This piece closes an MPO plug, 50,000 a year. Distances are from the optical plane, sideways from the axis.

**In front:** the housing's room is 7.1 x 3.3 and ends at 23.2. Windows above and below, 3.8 wide, end at 11.5; its walls don't yield. The ferrule ends at 9 and may be pushed back 1 mm, no more.

**Springs:** two main ones, 1.6 outside, 1.0 inside, at ±2.65, from 9 to 18, 8.4 N together. They need support against buckling. Two sleeve springs, 1.1 outside, at ±4.9, end at 20.5; they run in a slot 1.3 high.

**Sleeve:** 12.4 x 7.7, rear end at 21; stop it after 2.4.

**Fibres:** a ribbon 3 mm wide and 0.25 thick runs through to a block, 4.4 x 3.4 x 5, glued in at 29.4. From there twelve tubes leave through a soft boot with a bore of 5.9 x 4.9, 9.2 deep.

Humidity to 85%, V-0 plastic.

Constant spring load asks for a stiff, stable resin: PBT-GF30 V0. The mould parts through the pegs, and two core blades meet in the fibre passage.

The housing's walls are rigid, so this piece does the bending. Two arms, 0.8 thick, run forward between the main springs and carry barbs that catch by 0.4 mm at 11.5. They bend in toward the ribbon, whose passage is 1.5 high: 1.5 x 0.8 x 0.4 / 6.5² = 1.1% strain. Their tips at 10 also stop the ferrule after its 1 mm.

The face at 18 backs the main springs, and mandrels 0.9 across run inside them. Pegs of 1.1 back the sleeve springs at 20.5. A block, 11 x 6.6, has its face at 23.4, where the sleeve stops.

Behind it a neck, 6.2 x 5.2 and 9 long, stretches the boot by 0.3. The passage flares from 1.5 to 2.6 high, so the fibres can fan out toward the 4.5 x 3.5 socket.

The model, in FreeCAD:

```python
"""MPO rear body."""

import math

import FreeCAD as App
import Part
from FreeCAD import Vector

RIB_DRAFT = 0.5
PLAY = 0.1
LEAD = 0.2
LC_CORNER = 0.4
SNAP_L = 1.5
SLEEVE_END = 21
SLEEVE_TRAVEL = 2.4
BLOCK_W = 11
BLOCK_H = 6.6
BLOCK_T = 2
BLOCK_R = 1
MT_COLLAR_W = 7
MT_COLLAR_H = 3.1
MT_END = 9
RIBBON_W = 3.4
RIBBON_H = 1.5
FLARE_H = 2.6
MT_SPRING = dict(wire=0.3, outer=1.6, active_coils=20, free_length=11.6, fitted_length=9)
MT_SPRING_X, MANDREL_D, MANDREL_L = 2.65, 0.9, 6.5
SLEEVE_SPRING = dict(wire=0.2, outer=1.1, active_coils=24, free_length=9.2, fitted_length=8.5)
SLEEVE_SEAT = 12
RETURN_X = 4.9
MPO_SNAP = 0.4
MPO_SNAP_Z = 11.5
NECK_W = 6.2
NECK_H = 5.2
NECK_L = 9
FAN_W = 4.4
FAN_H = 3.4
FAN_L = 5
MPO_END = SLEEVE_END + SLEEVE_TRAVEL
FAN_Z = MPO_END + BLOCK_T + NECK_L - FAN_L
MT_SEAT = MT_END + MT_SPRING["fitted_length"]
RETURN_SEAT = SLEEVE_SEAT + SLEEVE_SPRING["fitted_length"]

face, reach, tip = MT_COLLAR_H / 2, MT_COLLAR_H / 2 + PLAY + MPO_SNAP, MPO_SNAP_Z - SNAP_L


def prism(points, direction):
    """Extrude the closed polygon through the points."""
    return Part.Face(Part.makePolygon(points + points[:1])).extrude(direction)


def centred_box(w, h, length, z):
    """Box centred on the Z axis, standing on z."""
    return Part.makeBox(w, h, length, Vector(-w / 2, -h / 2, z))


def round_corners(box, radius):
    """Fillet the box's upright edges."""
    upright = [e for e in box.Edges if abs(e.Vertexes[0].Z - e.Vertexes[1].Z) > 1e-6]
    return box.makeFillet(radius, upright)


# Pusher, with a mandrel for each main spring, and two barbed arms that bend in toward the ribbon
pusher = centred_box(MT_COLLAR_W, MT_COLLAR_H, MPO_END - MT_SEAT, MT_SEAT)
mandrels = [
    Part.makeCylinder(MANDREL_D / 2, MANDREL_L, Vector(x, 0, MT_SEAT - MANDREL_L))
    for x in (-MT_SPRING_X, MT_SPRING_X)
]
arm = prism(
    [Vector(-RIBBON_W / 2, y, z) for y, z in [
        (0, tip),
        (face - LEAD, tip),
        (reach, MPO_SNAP_Z - LEAD),
        (reach, MPO_SNAP_Z),
        (face, MPO_SNAP_Z),
        (face, MT_SEAT),
        (0, MT_SEAT),
    ]],
    Vector(RIBBON_W, 0, 0),
)

# Block that stops the sleeve, pegs that back its springs, and the neck for the boot
block = round_corners(centred_box(BLOCK_W, BLOCK_H, BLOCK_T, MPO_END), BLOCK_R)
pegs = [
    Part.makeCylinder(SLEEVE_SPRING["outer"] / 2, MPO_END - RETURN_SEAT, Vector(x, 0, RETURN_SEAT))
    for x in (-RETURN_X, RETURN_X)
]
neck = round_corners(centred_box(NECK_W, NECK_H, NECK_L, MPO_END + BLOCK_T), BLOCK_R)
neck_end = MPO_END + BLOCK_T + NECK_L
neck = neck.makeChamfer(
    LEAD, [e for e in neck.Edges if all(abs(v.Z - neck_end) < 1e-6 for v in e.Vertexes)]
)

# The ribbon's passage flares toward a socket for the fan-out block
passage = prism(
    [Vector(-RIBBON_W / 2, y, z) for y, z in [
        (-RIBBON_H / 2, 0),
        (RIBBON_H / 2, 0),
        (RIBBON_H / 2, MPO_END),
        (FLARE_H / 2, FAN_Z),
        (-FLARE_H / 2, FAN_Z),
        (-RIBBON_H / 2, MPO_END),
    ]],
    Vector(RIBBON_W, 0, 0),
)
# The socket's cutter runs on past the end of the neck
socket_l = FAN_L + LEAD
spread = socket_l * math.tan(math.radians(RIB_DRAFT))
half_w, half_h = (FAN_W + PLAY) / 2, (FAN_H + PLAY) / 2
corner_x, corner_y = half_w - LC_CORNER, half_h - LC_CORNER
# Two drafted slabs make a cross, and a quarter cone fills each of its corners
slab_x = prism(
    [
        Vector(-half_w, -corner_y, FAN_Z),
        Vector(half_w, -corner_y, FAN_Z),
        Vector(half_w + spread, -corner_y, FAN_Z + socket_l),
        Vector(-half_w - spread, -corner_y, FAN_Z + socket_l),
    ],
    Vector(0, 2 * corner_y, 0),
)
slab_y = prism(
    [
        Vector(-corner_x, -half_h, FAN_Z),
        Vector(-corner_x, half_h, FAN_Z),
        Vector(-corner_x, half_h + spread, FAN_Z + socket_l),
        Vector(-corner_x, -half_h - spread, FAN_Z + socket_l),
    ],
    Vector(2 * corner_x, 0, 0),
)
corners = []
for sx, sy, angle in [(1, 1, 0), (-1, 1, 90), (-1, -1, 180), (1, -1, 270)]:
    corner = Part.makeCone(
        LC_CORNER, LC_CORNER + spread, socket_l, Vector(0, 0, 0), Vector(0, 0, 1), 90
    )
    corner.Placement = App.Placement(
        Vector(sx * corner_x, sy * corner_y, FAN_Z), App.Rotation(Vector(0, 0, 1), angle)
    )
    corners.append(corner)
socket = slab_x.multiFuse([slab_y] + corners).removeSplitter()

result = (
    pusher
    .multiFuse(
        mandrels
        + [arm, arm.mirror(Vector(0, 0, 0), Vector(0, 1, 0)), block]
        + pegs
        + [neck]
    )
    .cut(passage)
    .cut(socket)
    .removeSplitter()
)
Part.show(result)
```
